- A fingertip knob for setting how far a rehabilitation machine turns the forearm one way.
- Datum: the slider lever's centre, at the housing's outer face.
- Lever: 4 mm along its travel, 1.2 mm across, top 4.8 mm above the face. It comes through a slot 3.4 mm wide.
- Travel: 10 mm each way. A second knob works in the same slot, and the two levers come within 20 mm of each other.
- Scale: ticks 1.5 mm wide on one side of the slot, from 4.75 to 12.25 mm off its centreline, one every 6.7 mm for 30°.
- Load: a finger's push only; the slider's own friction holds the setting.
- Wiped with disinfectant. 200 a year.

The knob must be easy to push and show its place against the ticks. I make it 10 mm long and about 10 wide, with one side drawn to a blunt point. The point reaches 5.1 mm from the lever, just over the start of the ticks, so it can be read without guessing across a gap. When the two knobs are closest, 10 mm stay free between them.

It stands 5.6 mm high and floats 0.6 mm above the housing, so it doesn't drag. A blind pocket of 4.3 × 1.5 mm takes the lever with room for glue. It is 4.2 mm deep and leaves a 1.4 mm roof.

Sintered PA12 suits so small a part without a mould. Rounded corners and a rounded top edge suit the finger and the wiping cloth.

The part in CadQuery (millimetres):

```python
"""Slider knob. Its nose points to +Y, at the ticks. z = 0 is its underside, 0.6 above the housing's outer face.
The lever's height of 7.5 and the lift of 3.3 count from the slider's body, 2.7 below that face."""

import cadquery as cq

GLUE_GAP = 0.3  # on the size of a printed peg or pocket
POT_LEVER = (4, 1.2, 7.5)
SLIDER, SLIDER_LIFT, SLIDER_NOSE = (10, 10, 5.6), 3.3, 3

long, wide, high = SLIDER
knob = (
    cq.Workplane("XY")
    .polyline([(-long / 2, -wide / 2), (long / 2, -wide / 2), (long / 2, wide / 2 - SLIDER_NOSE), (0, wide / 2 + 0.5), (-long / 2, wide / 2 - SLIDER_NOSE)])
    .close()
    .extrude(high)
    .edges("|Z")
    .fillet(1.8)
    .faces(">Z")
    .edges()
    .fillet(1.2)
)
pocket = cq.Workplane("XY").box(POT_LEVER[0] + GLUE_GAP, POT_LEVER[1] + GLUE_GAP, POT_LEVER[2] - SLIDER_LIFT, centered=(True, True, False))

result = knob.cut(pocket)
```
